We need 120 cylinder bodies a year for the suspension of a heavy cart, each sliding on a fixed 100 mm ram and carrying 65 kN, with a relief valve at 160 bar. From its lower face, it holds guide bushes (120 mm outside, 30 long) that start at 52 and 182 mm, a 100 x 115 rod seal that starts at 82, a 3 mm backup ring that starts at 92 and closes the gap behind the seal, an 8 mm wiper above the upper guide, two opposite keys (24 x 36 mm) centred at 153, and, on the same sides, 60 mm trunnion bushes centred at 80, seated 21 mm deep; an M125 x 2 plug closes the bottom. It has 184 mm of room between the trunnion plates and 199 mm across them, where the wheel carrier rocks by 3°.

The body is turned from S355 hollow bar, 190 mm outside and 220 mm long. Two flats, 176 mm apart, are milled for the trunnions and keys, and leave 4 mm to each plate. The other two sides stay round.

The bore is stepped so that the lower guide, seal, backup ring and plug go in from below, and the upper guide and wiper from above. Between them it is 102 mm, so the ram does not rub on the body's steel.

At 160 bar the thinnest full wall, 24.5 mm beside the 127 mm plug seat, sees about 16 x 63.5 / 24.5 = 41 MPa on average and, being thick, 16 x (88² + 63.5²) / (88² - 63.5²) = 51 MPa at the bore. The key windows lie above the seal, so they hold no pressure.

The weak spot is beside the trunnions. Their sockets are 22 mm deep and leave 6 mm to the lower guide's seat. Raising them would lift the rocking axis off its given height, so I accept it and ask for a pressure test. A bleed port enters at the top of the oil space.

The part in build123d (millimetres):

```python
"""Barrel. Its origin is in the middle of the lower face; heights named _Z or _TOP count from the floor, 70 mm below that face."""

import math
from build123d import *

DECK_Z = 430
DECK_T = 20
PAD_T = 30
UNDER_Z = DECK_Z - DECK_T
PAD_Z = UNDER_Z - PAD_T
RING_H = 45
RING_STEP = 5
PAD_SEAT, PLATE_SEAT = 3, 2  # depths of the recesses that seat the slewing ring above the cylinder
RING_Z = PAD_Z + PAD_SEAT - RING_H - RING_STEP
PLATE_T = 25
PLATE_TOP = RING_Z + PLATE_SEAT
PLATE_Z = PLATE_TOP - PLATE_T
STROKE = 20
RAM_D = 100
PORT_PITCH = 1.5
BARREL_D, BARREL_FLAT, BARREL_Z, BARREL_TOP = 190, 88, 70, PLATE_Z - STROKE
BARREL_BORE, GUIDE_D, GUIDE_L, ROD_SEAL_D, ROD_SEAL_H, WIPER_H = 102, 120, 30, 115, 10, 8
BACKUP_T = 3
LOW_GUIDE_Z, TOP_GUIDE_Z = 122, BARREL_TOP - WIPER_H - GUIDE_L
PLUG_THREAD = 125
PLUG_L = 20
PLUG_NECK_L = 4.2
PLUG_SEAT = 127
KEY_Z = 223
KEY_W = 24
KEY_L = 36
KEY_SCREW_Y = 22
BLEED_ANGLE, BLEED_Z = 45, 118  # at the top of the oil room
SOCKET_D = 60
SOCKET_DEPTH = 22
WHEEL_D = 300
AXLE_Z = WHEEL_D / 2


def frame(origin, x, z):
    return Plane(origin, x_dir=x, z_dir=z).location


KEY_SCREWS = [(-KEY_SCREW_Y, 0), (KEY_SCREW_Y, 0)]
PITCH = {3: 0.5, 4: 0.7, 5: 0.8, 6: 1, 8: 1.25, 10: 1.5, 12: 1.75, 16: 2, 18: PORT_PITCH, 22: 1.5, 30: 1.5, 36: 4}
TAP_DEPTH = {"drum": 12, "key": 14, "wheel": 20, "cheek": 36, "horn": 7, "switch": 10, "clip": 10, "nipple": 8}
LEAD_IN = 1
BASE = (Align.CENTER, Align.CENTER, Align.MIN)
HANG = (Align.CENTER, Align.CENTER, Align.MAX)
CUT = Mode.SUBTRACT


def section(points, z0=0):
    """Half section (radius, z) of a turned piece; z0 is the station of its origin."""
    with BuildSketch(Plane.XZ) as s:
        with BuildLine():
            Polyline(*[(r, z - z0) for r, z in points], close=True)
        make_face()
    return s.sketch


def post(points, d, z0, z1, mode=Mode.ADD, on=Location()):
    with Locations(*[on * Pos(x, y, z0) for x, y in points]):
        Cylinder(d / 2, z1 - z0, align=BASE, mode=mode)


def holes(points, d, z0, z1, on=Location()):
    post(points, d, z0, z1, CUT, on)


def drill_point(d):
    return d / 2 / math.tan(math.radians(59))


def blind(face, points, d, depth):
    """Drilled holes that end in the drill's point, in the face whose z points out of the piece."""
    holes(points, d, -depth, 0, face)
    with Locations(*[face * Pos(x, y, -depth) * Rot(180, 0, 0) for x, y in points]):
        Cone(d / 2, 0, drill_point(d), align=BASE, mode=CUT)


def core(m):
    return round(m - PITCH[m] + 0.01, 1)


def tapped(face, points, m, depth):
    blind(face, points, core(m), depth + 3 * PITCH[m])
    holes(points, m, -depth, 0, face)


def seat_bore(face, at, d, depth, edge=LEAD_IN):
    """A bored seat with its lead-in."""
    holes([at], d, -depth, 0, face)
    with Locations(face * Pos(*at)):
        Cone(d / 2, d / 2 + edge, edge, align=HANG, mode=CUT)


def radial(side, x, z):
    """A face of a round piece that looks along +x or -x, with y up."""
    return frame((side * x, 0, z), (0, side, 0), (side, 0, 0))


BARREL_L = BARREL_TOP - BARREL_Z
SEAL_Z = LOW_GUIDE_Z + GUIDE_L
BACKUP_Z = SEAL_Z + ROD_SEAL_H
RELIEF_Z = BARREL_Z + PLUG_L + 2
BARREL_LOW_BORE = [(PLUG_SEAT / 2 + 1, BARREL_Z), (PLUG_SEAT / 2, BARREL_Z + 1), (PLUG_SEAT / 2, BARREL_Z + PLUG_NECK_L), (PLUG_THREAD / 2, BARREL_Z + PLUG_NECK_L),
                   (PLUG_THREAD / 2, RELIEF_Z), (PLUG_SEAT / 2, RELIEF_Z), (PLUG_SEAT / 2, RELIEF_Z + 6), (GUIDE_D / 2 + 1, RELIEF_Z + 6), (GUIDE_D / 2, RELIEF_Z + 8),
                   (GUIDE_D / 2, SEAL_Z), (ROD_SEAL_D / 2, SEAL_Z), (ROD_SEAL_D / 2, BACKUP_Z + BACKUP_T), (BARREL_BORE / 2, BACKUP_Z + BACKUP_T)]
BARREL_TOP_BORE = [(GUIDE_D / 2 + 1, BARREL_TOP), (GUIDE_D / 2, BARREL_TOP - 1), (GUIDE_D / 2, TOP_GUIDE_Z), (BARREL_BORE / 2, TOP_GUIDE_Z)]
BARREL_SKIN = [(BARREL_D / 2 - 2, BARREL_TOP), (BARREL_D / 2, BARREL_TOP - 2), (BARREL_D / 2, BARREL_Z + 2), (BARREL_D / 2 - 2, BARREL_Z)]
BLEED = Rot(0, 0, BLEED_ANGLE) * radial(1, BARREL_D / 2, BLEED_Z - BARREL_Z)

with BuildPart() as p:
    revolve(section(BARREL_LOW_BORE + BARREL_TOP_BORE[::-1] + BARREL_SKIN, BARREL_Z), Axis.Z)
    Box(2 * BARREL_FLAT, BARREL_D + 2, BARREL_L, align=BASE, mode=Mode.INTERSECT)
    keys = [radial(s, BARREL_FLAT, KEY_Z - BARREL_Z) for s in (1, -1)]
    with BuildSketch(*map(Plane, keys)):
        SlotOverall(KEY_L, KEY_W, rotation=90)
    extrude(amount=-BARREL_FLAT / 2, mode=CUT)
    for s, key in zip((1, -1), keys):
        tapped(key, KEY_SCREWS, 8, TAP_DEPTH["key"])
        seat_bore(radial(s, BARREL_FLAT, AXLE_Z - BARREL_Z), (0, 0), SOCKET_D, SOCKET_DEPTH)
    holes([(0, 0)], core(8), RAM_D / 2 - BARREL_D / 2, 0, BLEED)
    holes([(0, 0)], 8, -TAP_DEPTH["key"], 0, BLEED)

result = p.part
```
